- One of two floor sheets of a toy rover's base station; it carries a radio and a controller. Indoors, flat on the floor.
- Datum: one corner, x along the long edge.
- The other sheet is 3 mm thick, 245 × 120 mm. Its nearest corner lies at (37.4,40.4), and its edges run from there at 98° (245 mm) and 188° (120 mm) to the x axis. The tops must be flush and the two joined.
- Radio hood: 56 × 42 mm, centred on (209,58), sides parallel to the sheet.
- Controller: on a foam pad with corners (48,108), (102,109), (106,103), (69,78).
- Load: about 0.1 kg.
- Quantity: one a year.

A sheet that lies on the floor under 0.1 kg needs flatness, not strength. Card does that cheaply, and at 3 mm it matches its neighbour, so the tops are flush.

The hood ends at x 237 and the foam pad at y 109, which makes the sheet 245 × 110 mm. Lapping the two sheets would lift one by 3 mm and leave it rocking. Instead I cut the neighbour's outline out of this sheet's corner. The notch has one edge about 38 mm long and one about 70 mm, and glue along both holds the sheets at their 98° angle without a jig.

The slanted notch is no extra work for a laser, which cuts the whole outline in one pass. There are no holes, as everything on the sheet stands or is stuck down.

The part in FreeCAD (millimetres):

```python
"""Left sheet."""

import FreeCAD as App
import Part
from FreeCAD import Vector

SHEET_T, SHEET_L = 3, 245  # length
LEFT_SHEET, RIGHT_SHEET = (Vector(-5, 2, 0), 207, 110), (Vector(-20, -51, 0), -55, 120)  # corner, heading, width
SHEET = {
    name: App.Placement(corner, App.Rotation(Vector(0, 0, 1), heading))
    for name, (corner, heading, width) in (("left", LEFT_SHEET), ("right", RIGHT_SHEET))
}

sheet = Part.makeBox(SHEET_L, LEFT_SHEET[2], SHEET_T)

# let in round the other sheet, not lapped under it
other = Part.makeBox(SHEET_L, RIGHT_SHEET[2], 3 * SHEET_T, Vector(0, 0, -SHEET_T))
other = other.transformed((SHEET["left"].inverse() * SHEET["right"]).toMatrix())
sheet = sheet.cut(other)

result = sheet
Part.show(result)
```
